The upper half of a quadcopter's folding arm closes the beam, shields the rotor drive and lets the motor's heat out. From the pivot axis, with the rotor at x 46 and z 0 at the joint (mm), the lower half is 14.8 wide at the pivot, 11.6 at x 36 and 31 across at the rotor, has stops inside its walls for the stretches x 9.5 to 13.5 and 24 to 28, and sends up 1.4 tapping screws, to z 2 at (27, 0) from a boss that ends at z −1, and to z 3.8 at (46, ±12.7). The knuckle turns in the body's fork, whose stop at x −6.2, from y 6.2 outward, meets the heel when the arm is open. A 4.8 pin passes through at the pivot under a plate at z 4.5; the shaft's tube is 5.6 across at its top, z 15.5, the 8.5 motor stands 9.45 inboard with its top at z 13.5, and the propeller turns above z 18.5. Leads run from the motor's top down into the beam and out behind the pivot through 128° of folding toward −y; the arm takes a 20 N knock at the rotor, and 200,000 covers are needed a year.

Both halves must bend as one under the knock, yet come apart for repair, so they are keyed and screwed, not glued. Four keys reach 2 mm down between the stops and take the shear along the joint. Three bosses with 1.1 mm pilots take the screws from below.

Over the rotor the cover rises to a cap with a 5.8 mm hole, which clears the shaft's tube by 0.1 mm a side. A hump covers the motor. Its inboard side is an open window, through which the leads drop into the beam, and five slots in the cap let out heat. A small post ends 0.1 mm above the motor and stops it from creeping up.

At the pivot a collar with a 5.0 mm bore turns on the pin. The knuckle's back is cut away, with a slit round one side, so the leads run straight out at any fold angle. ABS, moulded in a two-plate tool.

The part in CadQuery (millimetres):

```python
"""Arm cover B. The pivot's axis is at x = y = 0; the joint, z 0 in the brief, lies at z = 22.5 here.
The functions draw the other hand, cover A, which the last line mirrors."""

import math
import cadquery as cq

WALL, THIN = 1.05, 1.0  # walls of the cap; of the beam
DRAFT = 0.6
LEAD_IN = 0.4  # chamfer of pins, keys and bores
SEAM = 22.5  # the height of the joint with the lower half
SMALL_PILOT = 1.1
SMALL_BOSS = 3.2
SEAT = 1.2  # height of the lower half's middle boss above its floor
ARM_LENGTH = 46
FORK_TOP = 27
KNUCKLE_R, KNUCKLE_HALF, KNUCKLE_WALL, HEEL = 7.6, 4.35, 1.2, 6.2
BEAM_HALF, BEAM_TAPER, BEAM_DEPTH, BEAM_SCREW_X = 7.4, 0.045, 3.2, 27
BEAM_FLOOR, BEAM_CEILING = SEAM - BEAM_DEPTH + THIN, SEAM + BEAM_DEPTH - THIN
UPPER_PIVOT = 4.8
BEAM_KEYS = [(9.5, 13.5), (24, 28)]
BEAM_KEY_DEPTH = 2
KEY_THICK = 1.25
CABLE_WAY, CABLE_SLIT = (125, 219), (68, 2.1)  # at the knuckle's back: from and to which angle; at its side: from which angle, height
POD_R = 15.5
CAP_EAVE = 32.6
CAP_TOP = 38
CAP_R = 10
CAP_SLOTS, CAP_SILL = [(0, 3.6), (60, 5), (-60, 5), (120, 5), (-120, 5)], 31.2  # angle, width
HUMP_R, HUMP_TOP, HUMP_WINDOW = 5.8, 38.4, 7.4
POD_SCREW_Y = 12.7
POD_DRAFT = 1.2
MODULE = 0.3
PINION_TEETH = 10
WHEEL_TEETH = 53
CENTRES = MODULE * (PINION_TEETH + WHEEL_TEETH) / 2
MOTOR_LENGTH = 20
MOTOR_Z = 16
TUBE_D = 5.9


def lean(height, angle=DRAFT):
    return abs(height) * math.tan(math.radians(angle))


def polar(radius, angle):
    return radius * math.cos(math.radians(angle)), radius * math.sin(math.radians(angle))


def post(x, y, d, root, tip, draft=DRAFT):
    """A round boss or core pin, d across at its root."""
    height, base, way = abs(tip - root), cq.Vector(x, y, root), cq.Vector(0, 0, tip - root)
    if not draft:
        return cq.Solid.makeCylinder(d / 2, height, base, way)
    return cq.Solid.makeCone(d / 2, d / 2 - lean(height, draft), height, base, way)


def prism(corners, root, tip, draft=DRAFT):
    """A straight-sided feature with these corners at its root, drafted toward its tip."""
    base = [cq.Vector(x, y, root) for x, y in corners]
    inward = math.copysign(lean(tip - root, draft), draft * sum(a[0] * b[1] - b[0] * a[1] for a, b in zip(corners, corners[1:] + corners[:1])))
    up = cq.Vector(0, 0, 1)
    top = []
    for before, here, after in zip(base[-1:] + base, base, base[1:] + base[:1]):
        a, b = up.cross((here - before).normalized()), up.cross((after - here).normalized())
        top.append(cq.Vector(here.x, here.y, tip) + (a + b) * (inward / (1 + a.dot(b))))
    return cq.Solid.makeLoft([cq.Wire.makePolygon(base, close=True), cq.Wire.makePolygon(top, close=True)], True)


def rib(x0, x1, y0, y1, root, tip, draft=DRAFT):
    return prism([(x0, y0), (x1, y0), (x1, y1), (x0, y1)], root, tip, draft)


def funnel(x, y, d, mouth, way, size=LEAD_IN):
    """The lead-in of a bore that runs up (1) or down (-1) from its mouth."""
    return post(x, y, d + 2 * size, mouth, mouth + way * (size + 0.1), 45)


def beam_half(x):
    return BEAM_HALF - x * BEAM_TAPER


def beam(inset):
    """The beam and its knuckle, above the seam. The square heel is the stop when open."""
    end = ARM_LENGTH - 10
    corners = [(0, beam_half(0) - inset), (0, inset - beam_half(0)), (end, inset - beam_half(end)), (end, beam_half(end) - inset)]
    if not inset:
        corners[1:2] = [(0, -3), (-HEEL + 1.5, -3), (-HEEL + 0.5, -5.4), (-HEEL, -5.8), (-HEEL, -beam_half(-HEEL))]
    half = prism(corners, SEAM, SEAM + BEAM_DEPTH - inset)
    if not inset:
        half = cq.Workplane(obj=half).edges(">Z").filter(lambda e: e.Length() > 20).chamfer(0.5).val()
    wall = inset * KNUCKLE_WALL / THIN
    return [half, post(0, 0, 2 * (KNUCKLE_R - wall), SEAM, SEAM + KNUCKLE_HALF - wall)]


def cap(inset):
    eave = (POD_R - inset - lean(CAP_EAVE - SEAM, POD_DRAFT), CAP_EAVE - 0.4 * inset)
    return (
        cq.Workplane("XZ")
        .polyline([(0, SEAM), (POD_R - inset, SEAM), eave, (CAP_R - inset / 2, CAP_TOP - inset), (0, CAP_TOP - inset)])
        .close()
        .revolve(360, (0, 0, 0), (0, 1, 0))
        .union(post(-CENTRES, 0, 2 * (HUMP_R - inset), CAP_SILL - 1, HUMP_TOP - inset))
        .translate((ARM_LENGTH, 0, 0))
    )


def beam_lug(side, x0, x1, gap):
    return [(x, side * (beam_half(x) - THIN - inset)) for x, inset in ((x0, gap), (x1, gap), (x1, KEY_THICK), (x0, KEY_THICK))]


def pod_gussets(root):
    """The beam's walls, carried on inside the pod"""
    return [rib(ARM_LENGTH - POD_R, ARM_LENGTH - 11.2, s * 5.3, s * 6.5, root, SEAM) for s in (1, -1)]


def cap_openings():
    """The motor's window, through which its leads drop into the beam, and the cable way at the back of the knuckle."""
    window = rib(ARM_LENGTH - POD_R - 0.4, ARM_LENGTH - CENTRES - 1, -HUMP_WINDOW / 2, HUMP_WINDOW / 2, SEAM - 1, HUMP_TOP - WALL)
    (start, stop), (first, height) = CABLE_WAY, CABLE_SLIT
    cable_way = prism([(0, 0), polar(9, start), polar(11, (start + stop) / 2), polar(9, stop)], SEAM - 1, SEAM + KNUCKLE_HALF - THIN - 0.4)
    # A slit carries it on round the side, so that the leads run straight into the fork when folded; outside it reads as a wider seam
    slit = prism([(0, 0), polar(9, first), polar(10, (first + start) / 2), polar(9, start + 5)], SEAM - 1, SEAM + height)
    return [window, cable_way, slit]


def cap_slots():
    return [
        rib(CAP_R + 0.4, POD_R + 1, -width / 2, width / 2, CAP_SILL, CAP_TOP + 1, -DRAFT).moved(cq.Location(cq.Vector(ARM_LENGTH, 0, 0), cq.Vector(0, 0, 1), angle))
        for angle, width in CAP_SLOTS
    ]


def make_arm_cover_a():
    cover = cq.Workplane().add([*beam(0), cap(0).val()]).combine()
    cover = cover.cut(cq.Workplane().add([*beam(THIN), cap(WALL).val(), *cap_openings(), *cap_slots()]))
    # Bosses, the pivot's collar, a stop over the motor, and keys that make the two halves one box
    room = cap(WALL / 2)
    for s in (1, -1):
        cover = (
            cover.union(room.intersect(post(ARM_LENGTH, s * POD_SCREW_Y, SMALL_BOSS, SEAM, CAP_TOP, -DRAFT)))
            .union(room.intersect(rib(ARM_LENGTH - 1.3, ARM_LENGTH + 1.3, s * POD_SCREW_Y, s * POD_R, CAP_TOP, SEAM)))
            .cut(post(ARM_LENGTH, s * POD_SCREW_Y, SMALL_PILOT, SEAM, SEAM + 5, 0))
        )
        for ends in BEAM_KEYS:
            lug = prism(beam_lug(s, *ends, -0.3), SEAM, SEAM + BEAM_DEPTH - THIN / 2, -DRAFT)
            key = prism(beam_lug(s, *ends, 0.1), SEAM, SEAM - BEAM_KEY_DEPTH)
            cover = cover.union(lug).union(cq.Workplane(obj=key).faces("<Z").edges().chamfer(0.3))
    for gusset in pod_gussets(CAP_TOP):
        cover = cover.union(room.intersect(gusset))
    return (
        cover.union(post(BEAM_SCREW_X, 0, SMALL_BOSS, BEAM_CEILING, BEAM_FLOOR + SEAT))
        .cut(post(BEAM_SCREW_X, 0, SMALL_PILOT, SEAM - BEAM_DEPTH, SEAM + BEAM_DEPTH - 0.65, 0))
        .union(post(0, 0, UPPER_PIVOT + 2.5, SEAM + KNUCKLE_HALF - THIN, SEAM + 2.4, 0))
        .union(post(ARM_LENGTH - CENTRES + 1.5, 0, 1.6, HUMP_TOP - WALL, MOTOR_Z + MOTOR_LENGTH + 0.1, 0))
        .cut(post(0, 0, UPPER_PIVOT + 0.2, SEAM, FORK_TOP + 1, 0))
        .cut(post(ARM_LENGTH, 0, TUBE_D - 0.1, CAP_EAVE, HUMP_TOP + 1, 0))
        .cut(funnel(0, 0, UPPER_PIVOT + 0.2, SEAM + KNUCKLE_HALF, -1, 0.3))
        .cut(funnel(ARM_LENGTH, 0, TUBE_D - 0.1, CAP_TOP - WALL, 1))
    )


result = make_arm_cover_a().mirror("XZ")
```
